This piece stands a monitor pole upright on a desk. Heights count from the desk's top.

1. Pole: steel tube, 35.07 mm outside over its paint and 30.9 mm inside. An M10 bolt on its axis comes up through an 11 mm hole in the desk and pulls the pole down.
2. A rubber pad, 90 mm outside, 30 mm inside and 1 mm thick, lies between this piece and the desk.
3. It carries 97 N m of tipping from any side, with 2.2 kN in the bolt, without yielding.
4. The pole must stand without play, and stay attached while the desk bolt is being fitted.
5. Room: 110 mm across and 70 mm high, because a sliding collar comes down above it.
6. Indoor use, 20,000 a year.

Tipping sets the width. A 92 mm base covers the pad, whose 45 mm radius keeps the bolt's pull to 97 / 0.045 = 2.2 kN.

At 20,000 a year I die cast it in aluminium A380, as a hollow cone with walls of about 3.5 mm and eight drafted ribs beneath. It stands 45 mm high.

The pole's end rests on a ledge 9 mm above the desk. The wall under that ledge runs straight down to the pad, so the bolt's pull doesn't bend the cone. The socket is bored to 35.5 mm, which leaves about 0.4 mm for the painted pole.

Two M6 set screws, 90° apart and 34 mm up, push the pole against the far side of the socket. They also keep the two together during fitting. Their threads run through bosses on two of the ribs and end in notches, so 8 mm screws stay inside the cone.

CAD program (CadQuery, mm):

```python
"""Foot. A cone over a socket, hollow and ribbed beneath; z = 0 is the desk."""

import math

import cadquery as cq

POLE_Z = 9
SOCKET_D = 35.5
FOOT_D, FOOT_TOP_D, FOOT_H, FOOT_RIM = 92, 42, 45, 9
FOOT_WALL, FOOT_RIBS, FOOT_RIB_T, FOOT_WELL = 3.5, 8, 3, 28
SET_D = 6
SET_Z = 34
SET_FACE = 26
SET_NOTCH = 9
SET_ANGLES = (90, 180)
PAD_T = 1
DESK_HOLE = 11
tapped = True

r, top, socket = FOOT_D / 2, FOOT_TOP_D / 2, SOCKET_D / 2 + FOOT_WALL

section = (
    cq.Sketch()
    .polygon([
        (socket - 0.5, PAD_T),
        (r - FOOT_WALL, PAD_T),
        (r - FOOT_WALL - 0.5, FOOT_RIM - 1),
        (socket + 0.6, FOOT_H - 7),
        (socket - 0.5, PAD_T),
    ])
    .vertices(">Y")
    .fillet(1.2)
)
hollow = cq.Workplane("XZ").placeSketch(section).revolve(360, (0, 0, 0), (0, 1, 0))

# ribs, thinner towards the desk
draft = 2 * FOOT_H * math.tan(math.radians(1.2))
rib = (
    cq.Workplane("XY")
    .rect(r - 12 - draft, FOOT_RIB_T + 1.5 - draft)
    .workplane(offset=FOOT_H)
    .rect(r - 12, FOOT_RIB_T + 1.5)
    .loft()
)
ribs = (
    cq.Workplane("XY")
    .polarArray(r / 2, 0, 360, FOOT_RIBS)
    .eachpoint(lambda loc: rib.val().moved(loc))
)
hollow = hollow.cut(ribs)
hollow = (
    hollow.edges()
    .filter(lambda e: e.Center().z > PAD_T + 0.1 and e.geomType() != "CIRCLE")
    .fillet(0.8)
)

# bosses for the set screws
draft = 2 * FOOT_H / 2 * math.tan(math.radians(3))
boss = (
    cq.Workplane("XY", origin=(r / 2, 0, SET_Z - SET_NOTCH / 2 - FOOT_RIB_T))
    .rect(r - 12, SET_NOTCH + 4)
    .workplane(offset=FOOT_H / 2)
    .rect(r - 12 + draft, SET_NOTCH + 4 + draft)
    .loft()
)
for angle in SET_ANGLES:
    hollow = hollow.cut(boss.rotate((0, 0, 0), (0, 0, 1), angle))

section = (
    cq.Sketch()
    .polygon([
        (DESK_HOLE / 2 + 0.3, PAD_T + 3),
        (FOOT_WELL / 2, PAD_T + 3),
        (FOOT_WELL / 2 + 1, PAD_T),
        (r, PAD_T),
        (r - 0.3, FOOT_RIM),
        (top, FOOT_H),
        (SOCKET_D / 2, FOOT_H),
        (SOCKET_D / 2, POLE_Z),
        (FOOT_WELL / 2, POLE_Z),
        (FOOT_WELL / 2 - 1, POLE_Z - 1),
        (DESK_HOLE / 2, POLE_Z - 1),
        (DESK_HOLE / 2 + 0.3, PAD_T + 3),
    ])
    .vertices(cq.selectors.BoxSelector((top - 0.1, PAD_T + 1, -1), (r + 1, FOOT_H + 1, 1)))
    .fillet(1.5)
)
foot = (
    cq.Workplane("XZ")
    .placeSketch(section)
    .revolve(360, (0, 0, 0), (0, 1, 0))
    .cut(hollow)
)

# notches and threads for the set screws
grow = FOOT_H * math.tan(math.radians(2))
notch_low = cq.Sketch().rect(10, SET_NOTCH).vertices().fillet(1)
notch_high = cq.Sketch().rect(10 + 2 * grow, SET_NOTCH + 2 * grow).vertices().fillet(1 + grow)
notch = (
    cq.Workplane("XY", origin=(SET_FACE + 5, 0, SET_Z - SET_NOTCH / 2))
    .placeSketch(notch_low, notch_high.moved(cq.Location(cq.Vector(0, 0, FOOT_H))))
    .loft()
)
thread = cq.Workplane("YZ", origin=(0, 0, SET_Z)).circle(SET_D / 2).extrude(r)
for angle in SET_ANGLES:
    foot = foot.cut(notch.rotate((0, 0, 0), (0, 0, 1), angle))
    if tapped:
        foot = foot.cut(thread.rotate((0, 0, 0), (0, 0, 1), angle))

result = foot
```
